Above the inlet seat of a paint pump, a 12.7 mm steel ball lifts and drops about 700 times a minute; this part keeps it over the 9 mm seat hole, limits its lift and lets some 60 cm³/s of paint past during each suction stroke. Taking the seat's top face as zero, the shut ball's centre is at 4.2 mm, the housing bore round the part is 25 mm, and from 3 mm upwards a spacer tube of 24.8 mm outside and 21 mm bore presses down to clamp the part and the seat together. It works in abrasive paint and thinners, and 3,000 are wanted each year.

Clamped between seat and spacer tube, the part needs a flange that fits the gap: 24.8 mm across and 3 mm thick. From it rises a cup, 17.5 mm outside and 14 mm inside, which leaves the ball 0.65 mm of play all round.

The cup's roof stops the ball after 3 mm. At that lift the gap between ball and seat edge is about 58 mm², so paint passes at 60 / 58 = 1.0 m/s on average. A short lift also gives the ball little way to fall before it seals. The roof is 2.5 mm thick to take the knocks.

Paint leaves through four 6 mm holes in the cup's wall, 113 mm² together. They start 0.5 mm above the flange, and the 1.75 mm ring between cup and tube leads the paint upwards.

It is turned from stainless 303 bar and cross-drilled.

The model, in FreeCAD:

```python
"""Ball guide."""

import math
import FreeCAD as App
import Part
from FreeCAD import Vector

LARGE_SEAT = (9, 20, 5)
LARGE_BALL = 12.7
LARGE_LIFT = 3
LAP = 0.3
LARGE_BALL_UP = math.sqrt(LARGE_BALL**2 - LARGE_SEAT[0] ** 2) / 2 - LAP
GUIDE_HOLE_AT = 6.5

z = GUIDE_HOLE_AT
d = 6
count = 4

part = Part.makeCylinder(24.8 / 2, 3).fuse(Part.makeCylinder(17.5 / 2, 16)).removeSplitter()
rims = [e for e in part.Edges if e.CenterOfMass.z < 0.01 or e.CenterOfMass.z > 15.99]
part = part.makeChamfer(0.5, rims)

bore = Part.makeCylinder(14 / 2, LARGE_BALL_UP + LARGE_BALL / 2 + LARGE_LIFT)
result = part.cut(bore)

hole = Part.makeCylinder(d / 2, 30, Vector(0, 0, z), Vector(1, 0, 0))
for k in range(count):
    result = result.cut(hole.rotated(Vector(0, 0, 0), Vector(0, 0, 1), 360 * k / count))

Part.show(result)
```
